A test rocket carries different sensors for each customer, so its balance has to be reset on the ground. Ballast goes into a level tube, 152 mm bore and 534 long, open at one end once its cover is off. An M16 rod, held only at the closed end, runs down the middle, and a nut clamps the stack, which may be 400 mm long. We need 54 kg in 20 equal pieces, which is also the yearly number. Crew must be able to add or remove one at a time, without room for fingers round the edge. The vehicle lives outdoors and lands hard.

Twenty pieces in 400 mm makes each 20 mm thick, and 54 kg makes each 2.7 kg. A steel disc 150 mm across weighs that: 17,340 mm² x 20 mm x 7.85 g/cm³ = 2.72 kg. Lead would be shorter but costs more and dents, and the space is there.

The discs are laser-cut from S235 plate and zinc-plated against rust. The diameter leaves 1 mm all round in the tube, while the 17 mm centre hole leaves only 0.5 round the rod. That doesn't keep a disc off the tube: held at one end, the rod would sag 1.7 mm under a single disc 400 mm out, and 0.5 is enough for the disc to touch. The discs therefore slide in along the tube's floor, and only near the closed end, where the rod hardly sags, does it carry them.

Nobody can grip the edge, so two M8 threads, 100 mm apart, take screwed rods to draw a disc out straight.

CAD program (CadQuery, mm):

```python
"""Trim weight."""

import cadquery as cq

CLEARANCE = {3: 3.4, 5: 5.5, 6: 6.6, 8: 9, 10: 11, 16: 16.5}
TRIM_D = 150
TRIM_T = 20
PULLER_PITCH = 100  # two M8 rods draw a weight out of the tube


def pattern(pitch, at=(0, 0)):
    """The corners of a rectangle of screws; a pitch of 0 gives two."""
    return [(at[0] + x, at[1] + y) for x in sorted({-pitch[0] / 2, pitch[0] / 2}) for y in sorted({-pitch[1] / 2, pitch[1] / 2})]


diameter = TRIM_D
thickness = TRIM_T
holes = [(CLEARANCE[16] + 0.5, [(0, 0)]), (8, pattern((PULLER_PITCH, 0)))]

piece = cq.Workplane("XY").circle(diameter / 2).extrude(thickness)
for d, places in holes:
    piece = piece.faces(">Z").workplane(origin=(0, 0, 0)).pushPoints(places).hole(d)

result = piece
```
